M12 bolts at earth potential run through a pack of live copper plates in a busbar joint. This part keeps the two apart and keeps the pack's layers in line. Depths are measured along the bolt from the outer face of the rear steel plate.

- Rear steel plate from 0 to 3, and front steel plate from 80 to 83, both with 16.4 mm holes.
- Between them: insulators with 16.6 mm holes, and live plates with 22 mm holes.
- A steel clamp bar from 83 to 93, with a 17 mm hole. A spring sits on its outer face.
- In service the front plate and clamp bar move out by 3.5 and must stay guided.
- It must take none of the bolts' clamp force, and must not slide out of a slack pack.
- 690 V working, 8 kV impulse, warm.

Needed: 800 a year.

The holes leave room for a tube of 16 mm outside diameter. A 12.5 mm bore passes the M12 bolt, and the wall is then 1.75 mm. At 8 kV that is 4.6 kV/mm, which wound glass-epoxy stands easily. It is also stiff enough to guide the layers and does not soften in the warm pack.

Length is the real choice. The tube starts flush with the rear plate's outer face and is 90 mm long, so it ends 7 mm inside the clamp bar and 3 mm short of the spring. It therefore never carries clamp force. When the front opens by 3.5 mm, 3.5 mm of tube is still inside the bar.

The tube is plain from end to end, so it is sawn from stock. It is held by bonding into the rear plate's 16.4 mm hole, where 0.2 mm all round is left for adhesive.

CAD program (OpenSCAD, mm):

```openscad
// Bolt sleeve. z = 0 is the rear plate's outer face, and depth runs along -z.

$fn = 96;

BAR_T = 6;
POLE_PITCH = 17;
EARTH_T = 2;
SPLICE_T = 3;
PRESSURE_T = 3;
SPREADER_T = 10;
SLEEVE_D = 16;
SLEEVE_BORE = 12.5;
INSULATOR_T = POLE_PITCH - BAR_T - 2 * SPLICE_T;
EARTH_Y = 2 * POLE_PITCH + INSULATOR_T / 2;  // from the pack's middle to the earth plate that lies inside each steel plate
PRESSURE_Y = EARTH_Y + EARTH_T;
CLAMP_Y = PRESSURE_Y + PRESSURE_T;
SPRING_Y = CLAMP_Y + SPREADER_T;
SLEEVE_L = CLAMP_Y + SPRING_Y - 3;  // ends inside the clamp bar (SPREADER_T): it takes no load, and still guides a slack pack

eps = 0.01;

module sleeve() {
    translate([0, 0, -SLEEVE_L])
        difference() {
            cylinder(d = SLEEVE_D, h = SLEEVE_L);
            translate([0, 0, -eps])
                cylinder(d = SLEEVE_BORE, h = SLEEVE_L + 2 * eps);
        }
}

sleeve();
```
